Please design the base of an outdoor instrument stand. Take its centre as datum, with Y north.

- Platform below: three M8 bolts on a 170 mm circle, at 90, 210 and 330 degrees from X. Allow a few millimetres of radial error. Each pulls down with 125 N, through a spring.
- Column above: a foot 30 mm along X and 40 mm along Y, with two M6 threads at Y ±12.5.
- Three M6 x 35 levelling screws carry the base. Their places are yours, within a 300 mm circle. They must correct 2 degrees.
- A round bubble level, 12 mm across and 4.5 mm high, must be readable from above.

Wind puts 25 Nm of overturning moment on the base, from any side. It stands in rain and sun. We need 200 a year, and the whole stand has to be carried up ladders.

Overturning decides the plate. With the levelling screws on a 230 mm circle, the line between two feet would lie 57.5 mm from the centre. Three bolts at 125 N would then resist 3 × 125 × 0.0575 = 21.6 Nm, which is 3.4 Nm short of the 25 Nm: the base could lift off a foot in the full wind. So the levelling screws are on a 280 mm circle, which puts that line 70 mm from the centre, and the disc is 300 mm across. That resists 3 × 125 × 0.070 = 26 Nm and still leaves 7 mm of metal outside the threads. A 250 mm disc would be 0.35 kg lighter on the ladder, but has no room for these feet.

I use 6 mm 5052-H32 aluminium, laser cut and anodised. Counting only 100 mm of its width at the column, 25 Nm gives 25,000 / (100 × 6² / 6) = 42 MPa, which is low for this alloy. The thickness also gives the M6 feet six turns of thread.

The bolt slots are 10 × 20 mm with their length radial, so an M8 bolt may sit 6 mm in or out. The column's screws come from below in countersinks, which centre it. The level sits in a milled pocket 4.5 mm deep, flush with the top, over a 1.5 mm floor.

CAD program (CadQuery, mm):

```python
"""Base plate."""

import cadquery as cq

M5, M6 = 5, 6
CLEAR = {M5: 5.5, M6: 6.6}
SINK = 2.24  # ISO 10642 head, times the thread
BASE_D, BASE_T = 300, 6
BOLT_CIRCLE, BOLT_SLOT_L, BOLT_SLOT_W = 170, 20, 10  # for three M8 hold-down bolts
FEET_CIRCLE = 280  # wide enough for the bolts' 3 x 125 N to hold against 25 Nm of wind
LEVEL_Y = -58
LEVEL_POCKET = 12.2
LEVEL_H = 4.5
FOOT_SCREW_PITCH = 25

base = (
    cq.Workplane("XY")
    .circle(BASE_D / 2)
    .polarArray(BOLT_CIRCLE / 2, 90, 360, 3)
    .slot2D(BOLT_SLOT_L, BOLT_SLOT_W)
    .extrude(BASE_T)
)
base = (
    base.faces(">Z")
    .workplane(origin=(0, 0, 0))
    .polarArray(FEET_CIRCLE / 2, 90, 360, 3)
    .hole(M6)
)
base = (
    base.faces(">Z")
    .workplane(origin=(0, 0, 0))
    .pushPoints([(0, LEVEL_Y)])
    .hole(LEVEL_POCKET, LEVEL_H)
)
base = (
    base.faces("<Z")
    .workplane(origin=(0, 0, 0))
    .pushPoints([(0, -FOOT_SCREW_PITCH / 2), (0, FOOT_SCREW_PITCH / 2)])
    .cskHole(CLEAR[M6], SINK * M6, 90)
)

result = base
```
